Each port of a module cage needs a sink that takes 3.5 W from the module's top and stays within 40 K of air moving at 2 m/s from front to rear. Mass 6 g at most; 300,000 a year.

In mm: x from the cage's front edge, y from the port's middle, z from the roof's top. The roof is 0.25 thick, with an opening 13.2 wide from x 19.5 to a module stop at 47.5. The module slides in from the front, its top at z -0.55 to -0.65.

A clip's four arms press down at z 1.3, y ±3.9, x 21.4 and 53.2, reaching there from cross bars at x 15 and 59. Its rails, y ±5.5 to ±7.2, undersides at z 1.95, stop the sink after 0.55 of lift. Light pipes 2 wide run at y ±2.05 and ±6.15 above z 3.4, tied together near x 51 and 56. Rivet-like heads 0.1 high reach in to y ±9.15 at x 20, 36 and 52. The ports lie side by side 19 apart, each with its own sink. Keep within x 14.8 to 61.

At 1.6 cm³ this sink weighs 4.4 g in aluminium and would weigh 14.5 g in copper, so the 6 g limit settles the metal: 6063, black anodised.

It rests on the roof, and a flat boss hangs 0.85 mm through the opening. A module lifts it by 0.2 to 0.3 mm, so contact is sure. The boss has a 30° bevel in front for the module to climb, and 0.05 mm of play on each side.

The profile is extruded crosswise, with 17 ribs, boss and bevel in one section, then sawn. Milled lengthwise grooves, 2.5 mm wide, cut the ribs into 68 pins and make room for the light pipes and the clip's rails. The surface grows from about 800 to 1,700 mm², which then needs 51 W/m²K; that is to be tested.

Pins are left out near both ends, where the clip's arms and bars and the pipes' ties lie. Over most of its length the sink is 17.5 mm wide, 0.4 mm clear of the heads.

The part in FreeCAD (millimetres):

```python
"""Heat sink. x and y are the brief's; the roof's top, the brief's z 0, is at z = TOP = 11.8 here."""

import FreeCAD as App
import Part
from FreeCAD import Vector
from math import radians, tan

T = 0.25  # spring-hard phosphor bronze strip
PLAY = 0.1
PORT_H = 8.8
FLOOR = 2.75
ROOF = FLOOR + PORT_H
TOP = ROOF + T
LATCH_TIP = 17.6
STOP_X = LATCH_TIP + 29.9
WINDOW_X, WINDOW_W = 19.5, 13.2  # roof window
SINK_X, SINK_W, SINK_REAR_W, SINK_WIDEN = (15, 60.8), 17.5, 18.7, 55.7  # it widens with the cutter's radius
BASE_Z, GROOVE_Z, RIB_Z, SINK_TOP = TOP + 1.3, TOP + 1.4, TOP + 1.75, TOP + 4.2
CUTS, CUT_PITCH, CUT_W = 16, 2.7, 1.8
CUT_X = [17.95 + CUT_PITCH * i for i in range(CUTS)]
GROOVE_W, GROOVE_Y, EDGE_Y = 2.5, (2.05, 6.15), 8.45  # grooves for the light pipes; the outer pins' flank
LANES = {0: (0, 14), sum(GROOVE_Y) / 2: (2, 12)}  # rows that keep their pins only between these cuts
BOSS_X, BOSS_W, BOSS_H, BEVEL_H, BEVEL = (WINDOW_X + 0.2, STOP_X - 0.15), WINDOW_W - PLAY, 0.85, 0.6, 30


def sink_section():
    """The corners (x, z) of the extruded profile: a comb of cross ribs, and the boss, bevelled in front and square against the module stop."""
    (x0, x1), (front, rear), low = SINK_X, BOSS_X, TOP - BOSS_H
    boss = [(front, TOP), (front, low + BEVEL_H), (front + BEVEL_H / tan(radians(BEVEL)), low), (rear, low), (rear, TOP)]
    comb = [p for x in reversed(CUT_X) for p in ((x + CUT_W / 2, SINK_TOP), (x + CUT_W / 2, BASE_Z), (x - CUT_W / 2, BASE_Z), (x - CUT_W / 2, SINK_TOP))]
    return [(x0, TOP), *boss, (x1, TOP), (x1, SINK_TOP), *comb, (x0, SINK_TOP)]


x0, x1 = SINK_X
corners = [Vector(x, -SINK_REAR_W / 2, z) for x, z in sink_section()]
sink = Part.Face(Part.makePolygon(corners + corners[:1])).extrude(Vector(0, SINK_REAR_W, 0))

# Steps beside the boss and the outer pins, and the grooves that turn the ribs into pins
steps = [
    Part.makeBox(x1, SINK_W - BOSS_W / 2, BOSS_H, Vector(0, BOSS_W / 2, TOP - BOSS_H)),
    Part.makeBox(x1, SINK_W - EDGE_Y, SINK_TOP - RIB_Z, Vector(0, EDGE_Y, RIB_Z)),
]
steps += [Part.makeBox(x1, GROOVE_W, SINK_TOP, Vector(0, y - GROOVE_W / 2, GROOVE_Z)) for y in GROOVE_Y]
sink = sink.cut(steps).cut([step.mirror(Vector(0, 0, 0), Vector(0, 1, 0)) for step in steps])

# Narrower before the rear end
for s in (-1, 1):
    side = Part.makeBox(x1, 4, RIB_Z - TOP, Vector(SINK_WIDEN - x1, s * (SINK_W / 2 + 2) - 2, TOP))
    upright = [e for e in side.Edges if abs(e.tangentAt(e.FirstParameter).z) > 0.99]
    sink = sink.cut(side.makeFillet(GROOVE_W / 2, upright))

# Lanes for the clip's bars and arms and for the light pipe's ties
for y, (first, last) in LANES.items():
    for s in {y, -y}:
        lane = [
            Part.makeBox(CUT_X[first] - x0, GROOVE_W, SINK_TOP - BASE_Z, Vector(x0, s - GROOVE_W / 2, BASE_Z)),
            Part.makeBox(x1 - CUT_X[last], GROOVE_W, SINK_TOP - BASE_Z, Vector(CUT_X[last], s - GROOVE_W / 2, BASE_Z)),
        ]
        sink = sink.cut(lane)

result = sink.removeSplitter()
Part.show(result)
```
